Under a vertical ball screw we need a piece that ends the head's downward travel and catches the grease that drips from the screw. One per machine, 120 a year.

It sits in a channel 46 mm wide and 30 mm deep. Datum: x = 0 and the screw's axis in the channel's middle, z = 0 on the channel's floor, y up. The screw is 12 mm thick, its axis at z 21, and it ends at y 4. A bought urethane buffer, 8 mm thick with a 6 mm long M4 stud, must stand upright with its foot at y 0, at x 15.5, z 21; there it meets the nut's flange. The floor is 10 mm thick and has M4 threads at x ±7, y −6. Below, the channel is free for 60 mm, but for the head of an M5 screw on its floor at x −14, y −26, 8.5 mm wide and 5 mm high.

The head comes down slowly here. With its weight and the drive's limited thrust, it presses on the buffer with 250 N.

A plain block does both jobs. It is 45 mm wide, 30 mm deep and 12 mm high, so it closes the channel with 0.5 mm to spare on each side. Its top lies 4 mm below the end of the screw, where it catches the grease. I mill it from 6061.

The buffer's force acts 21 mm off the floor and tries to tip the block about its lower edge, 6 mm from the screws: 250 x 21 / 6 = 875 N, or about 440 N for each of two M4 screws. Their clamping force is well above that. The screws pass through the full 30 mm depth in 4.5 mm holes, so the block is clamped over its whole depth and can be fitted from the open side.

An M4 hole runs through the 12 mm height for the buffer's stud, so it needs no blind tapping.

The model, in build123d:

```python
"""Z stop. Lower stop and grease shield; the origin is on the channel's floor, level with the face that carries the buffer.
y is up, so FORWARD points down the channel and DOWN points to its floor."""

from build123d import *

class Train:
    """Sizes of one motor, coupling, fixed bearing and ball screw; y runs from the housing's face toward the motor."""

    def __init__(self, **sizes):
        self.__dict__.update(sizes)
        self.pair = 2 * self.race  # depth of the bearing bore
        self.nut_y = self.pair + SPACER
        self.motor_holes = [(s * self.circle / 8**0.5, t * self.circle / 8**0.5) for s in (-1, 1) for t in (-1, 1)]
        self.cap_holes = [(s * self.cap_pitch, t * self.cap_pitch) for s in (-1, 1) for t in (-1, 1)]
        self.feet = [(s * self.foot_x, y) for s in (-1, 1) for y in self.foot_y]
        self.dowels = [(s * self.foot_x, sum(self.foot_y) / 2) for s in (-1, 1)]


SPACER = 5
SMALL = Train(flange=40, pilot=30, circle=46, shaft=8, shaft_long=25, motor=110, ear=6, bore=8, outside=22, race=7, ring=12.4, clear=18,
              wide=52, high=42, axis=21, base=8, upright=18, long=66, wall=8, through=23, foot_x=19, foot_y=(26, 50), foot_m=4,
              cap=36, cap_pitch=13, cap_m=3, nut=6, nut_flats=13, stub=6, stub_end=38, coupling=(20, 28, 52),
              screw=12, lead=5, body=22, body_long=30, nut_flange=(40, 30, 8), nut_circle=32, nut_angle=30, nut_m=4, plugs=(40, 95))
Z_WEB = 10
Z_RIB = 40
Z_CHANNEL = 23
Z_BUFFER_X = 15.5
Z_STOP = 12
Z_STOP_SCREW = 7
THREAD = {3: (0.5, 3.4, 6.5, 5.5, 2.5), 4: (0.7, 4.5, 8.5, 7, 3), 5: (0.8, 5.5, 9.5, 8.5, 4), 8: (1.25, 9, 14.5, 13, 6), 10: (1.5, 11, 17.5, 16, 8), 12: (1.75, 13.5, 20, 18, 10)}
FORWARD = (0, -1, 0)
DOWN = (0, 0, -1)
CUT, FROM_START = Mode.SUBTRACT, (Align.CENTER, Align.CENTER, Align.MIN)


def toward(way, points):
    """Places at the points, with their z along the way."""
    return [Plane(p, z_dir=way).location for p in points]


def block(x, y, z, mode=Mode.ADD):
    """A box between two x, two y and two z."""
    with Locations((sum(x) / 2, sum(y) / 2, sum(z) / 2)):
        Box(abs(x[1] - x[0]), abs(y[1] - y[0]), abs(z[1] - z[0]), mode=mode)


def about(half, middle=0):
    return (middle - half, middle + half)


def boss(d, long, way, points, mode=Mode.ADD):
    with Locations(*toward(way, points)):
        Cylinder(d / 2, long, align=FROM_START, mode=mode)


def drill(d, deep, way, points):
    boss(d, deep, way, points, CUT)


def clearance(m, deep, way, points, sunk=0):
    """Clearance holes for a screw, counterbored if it is sunk."""
    drill(THREAD[m][1], deep, way, points)
    if sunk:
        drill(THREAD[m][2], sunk, way, points)


def grid(xs, ys, z):
    return [(x, y, z) for x in xs for y in ys]


high = Z_RIB - Z_WEB
with BuildPart() as part:
    block(about(Z_CHANNEL - 0.5), (-Z_STOP, 0), (0, high))
    clearance(4, high, DOWN, grid(about(Z_STOP_SCREW), [-Z_STOP / 2], high))
    drill(4, Z_STOP, FORWARD, [(Z_BUFFER_X, 0, SMALL.axis)])

result = part.part
```
